One cover for both ends of a mobile robot's base; it hides chassis and battery tunnel low down and takes kicks. Datum: centre line, floor, and back plane P; depth runs outward from P, in mm.

- Front end: a steel plate, heights 155 to 161.4, wider than the cover, reaches depth 58.
- Rear end: the same plate, with a slot 158 wide for a bracket. The bracket has a fold at heights 155 to 160, 156 wide, to depth 57. Its web stands to depth 3.8 above height 155.
- Fixing at both ends: M4 threads from below at x ±61, depth 50. The cover hangs under height 155.
- Neighbouring covers at P: 178 apart at height 180, 172 apart at height 92.
- Battery tunnel at both ends: its steel floor, heights 40 to 44.8, 80 wide, ends 1 behind P.
- A light slit starts at height 180 and must stay open.
- Stay above height 35 and within depth 85.
- It slides on from outside.
- 200 a year.

Two hundred alike a year, with a closed face and built-in fixings, justify one mould. PC-ABS takes kicks. The cover is a tray 77 mm deep with 3 mm walls, open at P and drafted 2°. A low kick presses the back edge of its bottom wall against the tunnel's floor, 1 mm behind, so the fixings don't carry it alone.

Everything inside is shaped to draw toward that open back, so the mould needs no slides. The side walls are notched from the back to clear the steel plate. Two tabs, 3 mm thick, run back from the front wall under height 155. Their screw slots open toward the back, which suits both the mould and sliding the cover on. Openings in the bottom wall, also open at the back, let a driver reach the M4 screws.

A shallow notch in the upper wall, 157 mm wide, makes way for the rear bracket's web. It is 4.8 mm deep, which leaves 1 mm before the web; at 3.8 mm, just as far as the web stands, the two would touch. The front simply leaves it empty, so one moulding fits both ends. The sides lean with the neighbours and leave a seam of 0.5 mm at P, which the draft widens to about 3 mm at the front.

CAD program (FreeCAD, mm):

```python
"""Nose cover, drawn lying on its open back: x across, y the height over the floor, z the depth from P."""

import math
import FreeCAD as App
import Part
from FreeCAD import Vector

HALF_LONG = 393
SLIT_BOTTOM = 180
NOSE_BOTTOM = 43
COVER_WALL = 3
DRAFT = 2
BUMPER_THICK = 7
LEAN = math.tan(math.radians(DRAFT))
NOSE_HALF = 86
SHELF_Y = 323
PLATE = 4.76
THICK_PLATE = 6.35
CASTOR_HEIGHT = 155
MAIN_TOP = CASTOR_HEIGHT + THICK_PLATE
TUNNEL_END = 322
CARRIER_HALF = 78
TO_RIGHT = App.Placement(Vector(0, 0, 0), App.Rotation(Vector(1, 1, 1), 120))
TO_REAR = App.Placement(Vector(0, 0, 0), App.Rotation(Vector(1, 0, 0), 90))


def polygon(points):
    return Part.makePolygon(points + points[:1])


def prism(points, z0, z1, at):
    outline = polygon([Vector(x, y, z0) for x, y in points])
    shape = Part.Face(outline).extrude(Vector(0, 0, z1 - z0))
    shape.Placement = at
    return shape


NOSE_SCREWS = [(-61, -373), (61, -373)]
MAIN_INSET = 12
OUTSIDE = 420
NOSE_DEPTH = HALF_LONG + BUMPER_THICK - SHELF_Y
NOSE_BACK_HALF = NOSE_HALF + LEAN * NOSE_DEPTH


def tray(half, bottom, depth, wall):
    foot = half - LEAN * (SLIT_BOTTOM - bottom)
    low, high = bottom + wall, SLIT_BOTTOM - wall
    front = depth - wall
    inset = LEAN * front
    body = prism([(low, 0), (high, 0), (high - inset, front), (low + inset, front)], -2 * half, 2 * half, TO_RIGHT)
    slope = (half - foot) / (high - low)
    over = 10  # the side planes run on past the bottom and the top
    for side in (-1, 1):
        outline = polygon([
            Vector(-side * OUTSIDE, low - over, 0),
            Vector(side * (foot - wall - slope * over), low - over, 0),
            Vector(side * (half - wall + slope * over), high + over, 0),
            Vector(-side * OUTSIDE, high + over, 0),
        ])
        # the draft is square to the leaning side
        inwards = Vector(-side * inset * math.hypot(1, slope), 0, front)
        body = body.common(Part.Face(outline).extrude(inwards))
    return body.Solids[0]


def fit_to_main_plate(body, screws, edge, root):
    """Notches a tray's sides for the main plate, and gives it slotted tabs that lie under the plate."""
    body = body.cut(prism([(CASTOR_HEIGHT - 3, 0), (MAIN_TOP + 3, 0), (MAIN_TOP + 0.5, edge + 1), (CASTOR_HEIGHT - 0.5, edge + 1)], -OUTSIDE, OUTSIDE, TO_RIGHT))
    for x, y in screws:
        z = -y - SHELF_Y
        body = body.cut(prism([(x - 8, 0), (x + 8, 0), (x + 6, z + 5), (x - 6, z + 5)], -2 * NOSE_BOTTOM, 0, TO_REAR))  # way for the driver
        half = [(9, edge), (8.5, z - 7), (2.7, z - 7), (2.3, z + 2.3)]
        tab = prism([(x + u, v) for u, v in half] + [(x - u, v) for u, v in reversed(half)], -CASTOR_HEIGHT, COVER_WALL - CASTOR_HEIGHT, TO_REAR)
        # the tab's root widens by 1 degree on every side
        sections = []
        for depth in (edge, root):
            grow = (depth - edge) * math.tan(math.radians(1))
            top, under = CASTOR_HEIGHT + grow, CASTOR_HEIGHT - COVER_WALL - grow
            sections.append(polygon([
                Vector(x - 9 - grow, top, depth),
                Vector(x - 9 - grow, under, depth),
                Vector(x + 9 + grow, under, depth),
                Vector(x + 9 + grow, top, depth),
            ]))
        body = body.fuse(tab).fuse(Part.makeLoft(sections, True, True))
    return body.removeSplitter()


def nose_body(wall=0):
    body = tray(NOSE_BACK_HALF, NOSE_BOTTOM - LEAN * NOSE_DEPTH, NOSE_DEPTH, wall)
    front_sides = [e for e in body.Edges if e.BoundBox.ZMin > NOSE_DEPTH - wall - 0.1 and abs(e.CenterOfMass.x) > 1]
    return body.makeChamfer(5.5 - 0.6 * wall, front_sides)


cover = nose_body().cut(nose_body(COVER_WALL))
cover = fit_to_main_plate(cover, NOSE_SCREWS, HALF_LONG - MAIN_INSET - SHELF_Y, NOSE_DEPTH - 1)
half, deep = CARRIER_HALF + 0.5, TUNNEL_END + PLATE - SHELF_Y + 1  # notch for the rear bracket's web, 1 clear of it
cover = cover.cut(prism([(-half - 1, 0), (half + 1, 0), (half, deep), (-half, deep)], -SLIT_BOTTOM - 1, 2 * COVER_WALL - SLIT_BOTTOM, TO_REAR))

result = cover.removeSplitter()
Part.show(result)
```
